- One of two side rails, 6 mm apart, that carry the index finger's linkage on a hand exoskeleton. 40 a year.
- Datum: the knuckle's axis, x toward the wrist, y up. Two links pivot on 2 mm shoulder screws at (4, 24) and (9.9, 36.7). Cross spacers on the same kind of screw tie the rails together.
- The back plate's top is at y = 17. A 1 mm strap may cross it ahead of x = 25.
- The tail slides in a 3.2 mm groove with its floor at y = 21.2. A block clamps it from above at y = 31. The clamp nut can sit anywhere from x = 42.5 to 49; the groove runs from 8 mm ahead of it to 8.7 mm behind.
- A corner of the thumb's link swings in to about x = 51.2 at y = 28.5.
- Load: 20 N up or down at the fingertip, 76 mm ahead of the knuckle. Indoor use, soapy wipes.

Everything here lies in one plane and the groove takes 3 mm, so the rail is laser-cut from 3 mm clear acrylic. Its five 2 mm holes are then reamed: two for the links and three for spacers at 10.5 mm pitch.

Pressed down, the finger needs support ahead of the groove. A heel at x = 29 to 31 stops 0.2 mm above the plate and bears on it. Ahead of the heel the edge rises to 2.4 mm over the plate, which clears the strap.

Pushed up, the tail levers down behind the nut. The thumb link's corner swings into a notch at x = 51, and a low toe runs on under it to 54.5. Its flat ends 5 mm behind the nut at the longest setting, where the pair puts 20 × 125 / 5 = 500 N on the groove floors. A 10 mm radius eases the corner between the tall nose and the back.

CAD program (CadQuery, mm):

```python
"""Index rail."""

import math
import cadquery as cq

SIDE_PLAY = 0.2
PIVOT_D = 2
LINK_FILLET = 2
ROOM = 0.3  # margin for picking out corners by their place


def polar(radius, angle):
    return radius * math.cos(math.radians(angle)), radius * math.sin(math.radians(angle))


def bearing_of(point):
    return math.degrees(math.atan2(point[1], point[0]))


# Seen from the thumb side: x toward the wrist, y up. The crank stands on the rail at a, its guide at a2.
KNUCKLE_PARALLEL = 14  # between the two pivots of a pair
KNUCKLE_BASE, KNUCKLE_SADDLE, KNUCKLE_LEAN = (4, 24), (-11.5, 20), 55
KNUCKLE_DEPTH = 17  # under the plate's top
SLIM_BOSS = 3.6
RAIL_T = 3
RUNG_FIRST = 17
RUNG_PITCH = 10.5
RUNG_COUNT = 3
RUNG_HEIGHT = 25.5
RUNGS = [(RUNG_FIRST + k * RUNG_PITCH, RUNG_HEIGHT) for k in range(RUNG_COUNT)]
REACH = (42.5, 49)  # from the block's nut to the knuckle: the rails slide in their grooves
INDEX_RAIL_END = REACH[1] + 3  # the index finger's rails end short of the thumb link
TOE_END, TOE_H, TOE_CORNER = REACH[1] + 5.5, 1.3, 0.5  # their toes run on under it, and bear on the groove floors when the finger is pushed up
TAIL_NOTCH = (REACH[1] + 2, 28.5)  # the thumb link's corner swings in here
RAIL_FOOT, RAIL_TOP = KNUCKLE_DEPTH + SIDE_PLAY, 31
RAIL_NOSE = 13
RAIL_THROAT = 10  # the radius between nose and back
RAIL_WINDOW, RAIL_WINDOW_W = [(10.5, 25.2), (10.5, 29.7)], 5.6
RAIL_HEEL, RAIL_RAMP, RAIL_RELIEF = 29, 4, 2.2  # ahead of the heel the rail clears the palm strap
HEEL_LENGTH, TAIL_FROM = 2, 33  # behind the heel the rail's tail steps up onto the groove's floor
LEDGE = 4.2

a = KNUCKLE_BASE
dx, dy = polar(KNUCKLE_PARALLEL, bearing_of(KNUCKLE_SADDLE) - KNUCKLE_LEAN)
a2 = (a[0] + dx, a[1] + dy)

relief, tail = RAIL_FOOT + RAIL_RELIEF, KNUCKLE_DEPTH + LEDGE
nose = [a, (RAIL_NOSE, relief + SLIM_BOSS), (RUNG_FIRST, RAIL_TOP - SLIM_BOSS), a2]
heel = [(RAIL_HEEL - RAIL_RAMP, relief), (RAIL_HEEL, RAIL_FOOT), (RAIL_HEEL + HEEL_LENGTH, RAIL_FOOT), (TAIL_FROM, tail)]
rear = [(TOE_END, tail), (TOE_END, tail + TOE_H), TAIL_NOTCH]

back = (
    cq.Workplane("XY")
    .polyline([(RAIL_NOSE, relief), *heel, *rear, (INDEX_RAIL_END, RAIL_TOP), (RAIL_NOSE, RAIL_TOP)])
    .close()
    .extrude(RAIL_T)
)
part = cq.Workplane("XY").polyline(nose).close().offset2D(SLIM_BOSS, "arc").extrude(RAIL_T).union(back)

throat_corner = cq.selectors.BoxSelector((RAIL_NOSE, RAIL_TOP - ROOM, 0), (RAIL_HEEL, RAIL_TOP + ROOM, RAIL_T))
heel_corner = cq.selectors.NearestToPointSelector((TAIL_FROM, tail, RAIL_T / 2))
tail_corners = cq.selectors.BoxSelector((REACH[1], 0, 0), (TOE_END + ROOM, RAIL_TOP + ROOM, RAIL_T))
part = part.edges("|Z").edges(throat_corner).fillet(RAIL_THROAT)
part = part.edges("|Z").edges(heel_corner).fillet(LINK_FILLET)
part = part.edges("|Z").edges(tail_corners).fillet(TOE_CORNER)

(window_x, window_low), (_, window_high) = RAIL_WINDOW
window = (
    cq.Workplane("XY")
    .center(window_x, (window_low + window_high) / 2)
    .slot2D(window_high - window_low + RAIL_WINDOW_W, RAIL_WINDOW_W, 90)
    .extrude(RAIL_T)
)
pivots = cq.Workplane("XY").pushPoints([a, a2, *RUNGS]).circle(PIVOT_D / 2).extrude(RAIL_T)

result = part.cut(window).cut(pivots)
```
